- It stops the gear unit of a heavy door from turning with its shaft. The gear hangs on the shaft, so only torque reaches this part: up to 1080 N m.
- Datum: the axis of the upright 50 mm door shaft.
- Support: the flat face of a 120 mm wide column, 82.2 mm from the axis and centred on it.
- The gear is held by four M12 bolts in rubber bushes, 110 mm apart along the column's face and 100 mm apart square to it. The bushes are pressed into this part; their bodies are 30.08 mm thick and 13 mm long.
- The door comes with its shaft mounted and moves in sideways, toward the column.
- Dusty hall; 60 a year.

The torque acts in the plane of a level plate, where a plate is strongest, so a flat piece of S235 welded to the column is enough. At the weld, 100 mm long between the column's rounded corners and 12 mm thick, 1080 N m gives about 54 MPa.

The thickness of 12 mm also suits the bushes, whose 13 mm bodies pass just through. Four 30 mm holes take them. Each bush sits 74 mm from the axis and carries 3.6 kN, only 10 MPa on the hole's wall.

A closed hole would force the fitter to thread the long shaft in from its end. I cut a 56 mm slot instead, open on the side away from the column, so the shaft slides in with 3 mm to spare each side.

The blank is 180 x 167 mm, which leaves at least 17 mm outside the bush holes. It is laser cut, and the bush holes are drilled and reamed to 30 H7, so that the bushes press in with 0.06 to 0.08 mm; a hole only drilled would leave them loose.

The part in CadQuery (millimetres):

```python
"""Door shelf."""

import cadquery as cq

PILLOW_HEIGHT = 57.2
MOUNT_D = 30
MOUNT_T = 12
GEAR_BOLTS = (110, 100)
TOWER_Y = 1040
COLUMN = (120, 120, 5)
IN_Y = TOWER_Y - COLUMN[1]
LIFT_RAIL = (30, 25, 0)
LIFT_Y = IN_Y - LIFT_RAIL[1] - PILLOW_HEIGHT
HINGE_Y = LIFT_Y


def make_door_shelf():
    y0, y1 = HINGE_Y - IN_Y, 85
    plate = cq.Workplane("XY", origin=(0, y0, 0)).box(
        180, y1 - y0, MOUNT_T, centered=(True, False, False)
    )
    # Flange holes of a geared motor, for bushes
    holes = (
        cq.Workplane("XY")
        .rarray(*GEAR_BOLTS, 2, 2)
        .circle(MOUNT_D / 2)
        .extrude(20, both=True)
    )
    # a hole for its shaft, open toward +y
    opening = (
        cq.Workplane("XY")
        .center(0, 200)
        .slot2D(400 + 56, 56, 90)
        .extrude(20, both=True)
    )
    return plate.cut(holes).cut(opening)


result = make_door_shelf()
```
